The bracket carries a 1.9 kg tracking camera and tilts it by hand on a friction pivot. Datum: the tilt axis at the side face of the support; x forward, y up.

- The support is 44 mm wide, with a nose of 21 mm radius about the axis.
- The pivot takes an eye 20.5 mm thick, 1.5 mm off the side face, with a bush of 18 mm outside diameter.
- A 6 mm stop pin behind the axis, at 16.5 mm radius, enters the eye by 4.5 mm. Tilt: 15° up, 60° down.
- The camera's back lies at x 36. Four M4 threads: y 30 and 48, 16 mm to each side of the support's middle.
- A hand grip hangs below on two 6 mm dowels, 12 mm apart, 16 mm of each held here.
- A hand may pull 50 N, 133 mm below the axis.
- 60 a year.

Eye, stop and camera face have to agree with each other, so I mill them in one block of 6061. At 60 a year that beats a casting that would need the same machining.

A single cheek beside the support carries the eye. It leads into a 10 mm plate that crosses in front of the nose. The plate's inner face lies 26 mm from the axis, 5 mm clear of the nose at any tilt.

The stop is an arc groove in the cheek's face, 6.4 mm wide and 5 mm deep, as long as the tilt range. A 50 N pull at 133 mm gives 6.7 N m, or about 400 N on the stop pin.

The plate runs from y -33 to 56. Its lower edge takes the dowels in holes reamed to 5.98 mm, so the fit alone holds them, with 2 mm of metal in front and behind. The camera's screws pass through 4.5 mm holes.

The part in build123d (millimetres):

```python
"""Camera bracket."""

from math import degrees, radians, sin, tan
from build123d import *

UP = (0, 0, 1)
DOWN = (0, 0, -1)
RIGHT = (1, 0, 0)
BACK = (0, 1, 0)
ON_BASE = (Align.CENTER, Align.CENTER, Align.MIN)
CLEAR = {2: 2.4, 2.5: 2.9, 3: 3.4, 4: 4.5, 5: 5.5, 6: 6.6, 8: 9}
PIVOT_GRIP = 20.5
FRICTION_T = 1.5
PIVOT_BUSH_D = 18
PIVOT_WELL = 31
STOP_R = 16.5
STOP_D = 6
STOP_GROOVE_W = 6.4
STOP_GROOVE_H = 5
DOWEL_GRIP = 0.02
KNUCKLE_H = 42
KNUCKLE_W = 44
TILT_REACH = 26
TILT_PLATE_T = 10
CAMERA_TILT, CAMERA_SCREWS = (-15, 60), [(x, z) for x in (-16, 16) for z in (30, 48)]
AIM_PIN_D = 6
AIM_PIN_IN = 16
AIM_PIN_PITCH = 12


def sind(a):
    return sin(radians(a))


def tand(a):
    return tan(radians(a))


def facing(point, way, x_dir=None):
    """A place at point whose z axis looks that way."""
    return Plane(point, x_dir=x_dir, z_dir=way).location


def rounded(corners, inset=0):
    """A polygon of (x, y) or (x, y, radius) corners; one that runs anticlockwise may be inset."""
    points, ends = [Vector(*c[:2]) for c in corners], []
    for k, corner in enumerate(corners):
        p, r = points[k], corner[2] if len(corner) > 2 else 0
        a, b = (points[k - 1] - p).normalized(), (points[(k + 1) % len(points)] - p).normalized()
        half, inward = a.get_angle(b) / 2, inset if b.cross(a).Z > 0 else -inset
        if inset:
            p, r = p + (a + b).normalized() * inward / sind(half), r and r - inward
        ends.append((p + a * r / tand(half), p + (a + b).normalized() * (r / sind(half) - r), p + b * r / tand(half)) if r else (p, None, p))
    with BuildSketch() as sketch:
        with BuildLine():
            for (start, middle, end), (onward, _, _) in zip(ends, ends[1:] + ends[:1]):
                if middle is not None:
                    ThreePointArc(start, middle, end)
                Line(end, onward)
        make_face()
    face = sketch.sketch.face()
    return face if face.normal_at().Z > 0 else -face


def prism(face, start, end, plane=Plane.XY, mode=Mode.ADD):
    """Extrudes a flat outline from start to end along the plane's normal."""
    return extrude(plane.offset(start) * face, amount=end - start, dir=plane.z_dir, mode=mode)


def block(x0, x1, y0, y1, z0, z1, mode=Mode.ADD):
    with Locations(((x0 + x1) / 2, (y0 + y1) / 2, (z0 + z1) / 2)):
        Box(abs(x1 - x0), abs(y1 - y0), abs(z1 - z0), mode=mode)


def boss(d, length, points, way=UP, mode=Mode.ADD):
    with Locations(*[facing(p, way) for p in points]):
        Cylinder(d / 2, length, align=ON_BASE, mode=mode)


def drill(d, depth, points, way=DOWN):
    boss(d, depth, points, way, Mode.SUBTRACT)


def stop_groove(place, start, end, depth=STOP_GROOVE_H):
    """The arc in which a stop pin runs from start to end."""
    slack = degrees((STOP_GROOVE_W - STOP_D) / 2 / STOP_R)
    with BuildSketch() as slot:
        with BuildLine(mode=Mode.PRIVATE) as path:
            CenterArc((0, 0), STOP_R, start + slack, end - start - 2 * slack)
        SlotArc(path.wire(), STOP_GROOVE_W)
    prism(slot.sketch.face(), 0, depth, Plane(place), Mode.SUBTRACT)


def pivot_eye(place, length, start, end):
    """The bored side of a friction pivot; place lies on its face, z inward."""
    face = Plane(place)
    drill(PIVOT_BUSH_D, length, [face.origin], face.z_dir)
    if length > PIVOT_GRIP:
        drill(PIVOT_WELL, length - PIVOT_GRIP, [face.offset(PIVOT_GRIP).origin], face.z_dir)
    stop_groove(place, start, end)


def tilt_cheek(y0, y1, swing):
    """In the pivot's frame: x forward, z along the pivot from the side face of the support, whose height and width are KNUCKLE_H and KNUCKLE_W."""
    r = KNUCKLE_H / 2
    below = [(TILT_REACH, -r, 8.5), (TILT_REACH, y0)] if y0 < -r else []
    prism(rounded([(-r, -r, r - 0.5), *below, (TILT_REACH + TILT_PLATE_T, y0), (TILT_REACH + TILT_PLATE_T, y1), (TILT_REACH, y1), (TILT_REACH, r, 8.5), (-r, r, r - 0.5)]), FRICTION_T, FRICTION_T + PIVOT_GRIP)
    block(TILT_REACH, TILT_REACH + TILT_PLATE_T, y0, y1, -KNUCKLE_W, FRICTION_T + PIVOT_GRIP)
    pivot_eye(Pos(0, 0, FRICTION_T), PIVOT_GRIP, 180 - swing[1], 180 - swing[0])


AIM_AT = (TILT_REACH + TILT_PLATE_T / 2, -KNUCKLE_H / 2 - 12, -KNUCKLE_W / 2)  # the aiming grip's root, in the tilt pivot's frame
AIM_PINS = [(*AIM_AT[:2], AIM_AT[2] + k * AIM_PIN_PITCH / 2) for k in (-1, 1)]

with BuildPart() as bracket:
    tilt_cheek(AIM_AT[1], CAMERA_SCREWS[1][1] + 8, (-CAMERA_TILT[1], -CAMERA_TILT[0]))
    drill(CLEAR[4], TILT_PLATE_T, [(TILT_REACH, y, x - KNUCKLE_W / 2) for x, y in CAMERA_SCREWS], RIGHT)
    drill(AIM_PIN_D - DOWEL_GRIP, AIM_PIN_IN, AIM_PINS, BACK)

result = bracket.part
```
